This part carries a clear evaporation shield, 278 mm long, along the edge of a robot's table. It hangs on two runners in a rail 17 mm wide that stands on edge. From the rail's centreline and the shield's front end: the runners' outer faces stand 0.5 mm proud of the rail and take M3 thumb screws on the centreline, at 55 and 113 mm. The shield's underside lies 12.5 mm up, and M3 screws at 19 and 233 mm, 4.5 mm in from its outer edge, hold it down under a cap strip. A 3 mm pin at 275 mm must reach 4.5 mm into a groove whose top is 15 mm below the centreline, and takes about 3 N sideways. A magnet, 4 mm across and 3 thick, faces down at 217 mm towards a sensor 10 mm below the centreline. Users lift the shield off for cleaning without losing screws. 30 a year, for wet benches.

For the user the key point is lifting it off, so the two screw slots are open at the bottom. Ease the thumb screws and the slider rises off them.

The section is an angle milled from 6061-T6, 278 mm long, 11 wide and 18 high. Its 7 mm leg stands on the runners' faces. A 3.5 mm flange reaches over the rail with 0.5 mm to spare and widens the shield's seat.

The leg is 7 mm thick because it also holds the pin. That sits 14 mm deep in a reamed hole, and two M3 set screws from outside, 6 mm apart, grip it against tilting. With a 28 mm pin, 14 mm stands out below, which gives the 4.5 mm in the groove.

The magnet is glued into a reamed seat in the leg's underside, 4.5 mm above the sensor. Two M3 threads in the top, at 19 and 233 mm, clamp the shield.

The model, in CadQuery:

```python
"""Shield slider."""

import math
import cadquery as cq

PITCH = {2: 0.4, 2.5: 0.45, 3: 0.5, 4: 0.7}
CLEARANCE = {2: 2.4, 2.5: 2.9, 3: 3.4, 4: 4.5}
DRILL_POINT = 118
LEAD_IN = 0.3
REAM_STOCK, REAM_ROOM = 0.2, 0.6  # a pilot hole is so much smaller and deeper
SLIP = 0.02  # a reamed seat over its pin
BOND = 0.03  # a reamed seat over a magnet that is glued in
SHIELD_RANGE = (-47, 104)  # it stands still while the table runs through its Y travel
FRONT_SHAFT_Y, REAR_SHAFT_Y = -1, 199
BRACE_ANGLE = -24
BRACE_Y = (FRONT_SHAFT_Y + REAR_SHAFT_Y) / 2
TABLE_Z = 112
CHANNEL_RAIL_W = 17
THUMB_Y = (55, 113)
THUMB_Z = TABLE_Z + CHANNEL_RAIL_W / 2
SLIDER_W, SLIDER_L, SLIDER_Z, SLIDER_H, SLIDER_LEG, SLIDER_FLANGE = 11, 278, 115, 18, 7, 3.5
SLIDER_HOLES_X = -1  # of the pin and the cap's screws, from the slider's middle
CAP_SCREWS = (19, 233)
SHIELD_PIN_Y = 275
SHIELD_PIN_D = 3
SHIELD_PIN_IN = 14
SHIELD_PIN_SCREWS = (4, 10)
SENSOR_ON_BRACE = -175
SENSOR_Y = BRACE_Y + SENSOR_ON_BRACE * math.sin(math.radians(BRACE_ANGLE))
MAGNET_D, MAGNET_T, MAGNET = 4, 3, ((SLIDER_LEG - SLIDER_W) / 2, SENSOR_Y - SHIELD_RANGE[0], 0)
UP = 1
DOWN = -1


def point_length(d):
    return d / 2 / math.tan(math.radians(DRILL_POINT / 2))


def sink(point, way, wall):
    """The tool for a hole at point; wall lists (radius, depth) from the mouth to the tip."""
    profile = [(0, 0)] + [(r, way * depth) for r, depth in wall]
    return cq.Workplane("XZ", origin=point).polyline(profile).close().revolve(360, (0, 0, 0), (0, 1, 0))


def tap(point, way, d, depth):
    core, drilled = d - PITCH[d], depth + 2 * PITCH[d]
    return sink(point, way, [(d / 2, 0), (d / 2, depth), (core / 2, depth), (core / 2, drilled), (0, drilled + point_length(core))])


def ream(point, way, d, depth):
    pilot, drilled = round(d - REAM_STOCK, 1), depth + REAM_ROOM
    bottom = [(pilot / 2, depth), (pilot / 2, drilled), (0, drilled + point_length(pilot))]
    return sink(point, way, [(d / 2 + LEAD_IN, 0), (d / 2, LEAD_IN), (d / 2, depth)] + bottom)


def make_shield_slider():
    """An angle over the rail. It hangs on the thumb screws by two open slots, and lifts off when they are eased.

    z = 0 is its underside, 5.5 mm below the rail's centreline, and y = 0 is the shield's front end.
    """
    slider = (
        cq.Workplane("XZ")
        .moveTo(-SLIDER_W / 2, 0)
        .hLine(SLIDER_LEG)
        .vLine(SLIDER_H - SLIDER_FLANGE)
        .hLine(SLIDER_W - SLIDER_LEG)
        .vLine(SLIDER_FLANGE)
        .hLine(-SLIDER_W)
        .close()
        .extrude(-SLIDER_L)
    )
    slots = (
        cq.Workplane("YZ")
        .pushPoints([(y, 0) for y in THUMB_Y])
        .slot2D(2 * (THUMB_Z - SLIDER_Z) + 3, CLEARANCE[3], 90)
        .extrude(SLIDER_W, both=True)
    )
    slider = slider.cut(slots)
    slider = slider.cut(ream((SLIDER_HOLES_X, SHIELD_PIN_Y, 0), UP, SHIELD_PIN_D + SLIP, SHIELD_PIN_IN))
    slider = slider.cut(ream(MAGNET, UP, MAGNET_D + BOND, MAGNET_T))
    pin_screws = (
        cq.Workplane("YZ", origin=(-SLIDER_W / 2, 0, 0))
        .pushPoints([(SHIELD_PIN_Y, z) for z in SHIELD_PIN_SCREWS])
        .circle(3 / 2)
        .extrude(SLIDER_W / 2 + SLIDER_HOLES_X - 0.5)
    )
    slider = slider.cut(pin_screws)
    for y in CAP_SCREWS:
        slider = slider.cut(tap((SLIDER_HOLES_X, y, SLIDER_H), DOWN, 3, 6))
    return slider


result = make_shield_slider()
```
